The pump head needs a box that fixes it to a cabinet shelf and shields its drives from solvent drips. Take heights from the shelf and plan positions from the box's centre. Four M8 screws on 231 x 85 mm hold it down. A plate of 286.2 x 110.4 x 6 mm, which carries the pumps, is lowered in until its top is at 120 mm. Two flat stainless end walls, 1.5 mm thick, fit inside the ends and carry the plate on ledges. Four M3 screws enter the plate's long edges 58 mm either side of centre, 117 mm up. They carry the box when the head, at most 12 kg, is lifted by its plate. Two motors, 56.4 mm square and 90 mm either side of centre, reach down to 4 mm. The shelf has room for 320 x 135 mm. We build 300 a year.

One sheet can form the floor and both long sides, so I use 1.5 mm 304, laser cut and folded twice. It needs no press tool at 300 a year, withstands solvent drips and can be welded to the end walls. With those separate, there are only two parallel bends, each with an inside radius of one thickness.

The channel is 111 mm wide inside, which leaves the plate 0.3 mm at each side. Its 290 mm length takes both end walls and leaves 0.4 mm at each end of the plate. The motors clear the floor by 2.5 mm.

The 8.5 mm foot holes end 7 mm short of the bends, so folding doesn't pull them oval. The 3.4 mm side holes leave only 1.3 mm of metal below the rim. That is enough, because the ledges carry the works. In a lift the screws carry just the box: under 2 kg, or less than 5 N each.

CAD program (FreeCAD, mm):

```python
"""Enclosure."""

import FreeCAD as App
import Part
from FreeCAD import Vector

BOX_L, BOX_W, BOX_H, SHEET = 290, 114, 120, 1.5
FOOT_X, FOOT_Y, FOOT_D = 231, 85, 8.5
PLATE_T = 6
SIDE_SCREW_X = 58
SIDE_SCREW_Z = BOX_H - PLATE_T / 2
CLEAR = {2.5: 2.9, 3: 3.4, 4: 4.5}


def grid(x, y):
    return [(i * x / 2, j * y / 2) for i in (1, -1) for j in (1, -1)]


def block(wall):
    """Box inset by wall at the sides and bottom, with its long bottom edges rounded."""
    width = BOX_W - 2 * wall
    s = Part.makeBox(BOX_L, width, BOX_H, Vector(-BOX_L / 2, -width / 2, wall))
    edges = [e for e in s.Edges
             if abs(e.CenterOfMass.x) < 1e-3 and abs(e.CenterOfMass.z - wall) < 1e-3]
    return s.makeFillet(2 * SHEET - wall, edges)


p = block(0).cut(block(SHEET))

holes = [Part.makeCylinder(FOOT_D / 2, 3 * SHEET, Vector(x, y, -SHEET))
         for x, y in grid(FOOT_X, FOOT_Y)]
holes += [Part.makeCylinder(CLEAR[3] / 2, 2 * BOX_W, Vector(x, -BOX_W, SIDE_SCREW_Z), Vector(0, 1, 0))
          for x in (-SIDE_SCREW_X, SIDE_SCREW_X)]

result = p.cut(holes).removeSplitter()
Part.show(result)
```
